At its shoulder end, a welding robot's lower arm has a round recess in which it is bolted to its drive. The cable harness crosses this recess. The part lines the recess floor, so that the cables do not rub on screw pockets. Dimensions are from the recess's middle, x forward and z up the arm.

- The floor is flat to 163 mm diameter; beyond that a 5 mm radius rises to the wall.
- Six M12 cap screws lie flush with the floor on a 100 mm circle, the first on x. Heads are 18 mm, in 26 mm pockets. They must stay visible and open to a key.
- An M10 grease port is at the centre.
- An M6 cable clamp screw enters the floor at x −6.7, z 53.8; the clamp holds a 30 mm bundle.
- 200 a year, in a dusty welding shop.

A flat disc of 1.5 mm DC01, laser cut, tumbled so that no sharp edge meets the cables, and painted, does the whole job. Its diameter is 160 mm, so it lies on the flat of the floor and stays clear of the corner radius; a larger one would ride up and rock.

Six 20 mm holes leave 1 mm round each screw head. A fitter can check or tighten the drive's screws without removing the disc, while the disc still covers the outer part of each 26 mm pocket. The harness itself runs over two of the screws, close above the one at x 25, z 43.3 and higher above the one at x 50, z 0. To reach these, the fitter opens the cable clamp and moves the cables aside; the plug still holds the disc.

The grease port does a second job. Its plug is a button-head M10 screw that passes through an 11 mm hole in the disc and holds it down. The cable clamp stands on the disc, and its M6 screw, in a 7 mm hole, keeps the disc from turning. So no screws are added for the disc alone. Between the clamp's hole and the nearest large one, 7.6 mm of metal remains.

CAD program (build123d, mm):

```python
"""Foot disc, built flat with its underside on z = 0: x is forward, y is up the arm (the brief's z), and z points out of the recess."""

from functools import cache
from typing import NamedTuple
from build123d import *

ARM_L = 580  # shoulder axis to elbow axis
CLEAR = {3: 3.4, 4: 4.5, 5: 5.5, 6: 6.6, 8: 9, 10: 11, 12: 13.5, 16: 18}
HEAD = {3: 5.5, 4: 7, 5: 8.5, 6: 10, 8: 13, 10: 16, 12: 18, 16: 24}


class Cycloid(NamedTuple):
    """A two-stage cycloidal reducer with its own pair of angular-contact bearings; z = 0 is the case's seat."""
    flange: float
    flange_t: float
    body: float
    depth: float
    pcd: float
    holes: int
    screw: int
    face: float  # the output's face
    output: float
    out_pcd: float
    out_holes: int
    out_screw: int
    dowel: int
    bore: float


MAIN_RV = Cycloid(190, 24, 160, 40, 175, 12, 8, 36, 136, 100, 6, 12, 12, 38)  # size 60, 600 N m
FOOT_FLOOR_Y, HEAD_FLOOR_Y = -171, -160  # floors of the two recesses
FOOT_RECESS = 176
Y = Vector(0, 1, 0)
ARM_PORTS = [Vector(0, FOOT_FLOOR_Y, 0), Vector(0, HEAD_FLOOR_Y, ARM_L)]
CLIP_HOLE = 26  # a cable clamp's screw, from the bundle's middle
CLIPS = [Plane(at, x_dir=way, z_dir=-Y) for at, way in (((18, FOOT_FLOOR_Y, 62), (-3, 0, -1)), ((-10, HEAD_FLOOR_Y, ARM_L - 52), (1, 0, 0)))]  # where the harness is held
DISC_T, DISC_GAP = 1.5, 8  # each recess of the lower arm has a disc on its floor; the foot's lets the screws' heads show


def recess_disc(recess, clip, port, unit=None):
    screw = clip.from_local_coords((CLIP_HOLE, 0)) - port
    with BuildPart() as disc:
        with BuildSketch():
            Circle(recess / 2 - DISC_GAP)
            Circle(CLEAR[10] / 2, mode=Mode.SUBTRACT)
            with Locations((screw.X, screw.Z)):
                Circle(CLEAR[6] / 2 + 0.2, mode=Mode.SUBTRACT)
            if unit:
                with PolarLocations(unit.out_pcd / 2, unit.out_holes):
                    Circle(HEAD[unit.out_screw] / 2 + 1, mode=Mode.SUBTRACT)
        extrude(amount=DISC_T)
    return disc.part


@cache
def make_foot_disc():
    return recess_disc(FOOT_RECESS, CLIPS[0], ARM_PORTS[0], MAIN_RV)


result = make_foot_disc()
```
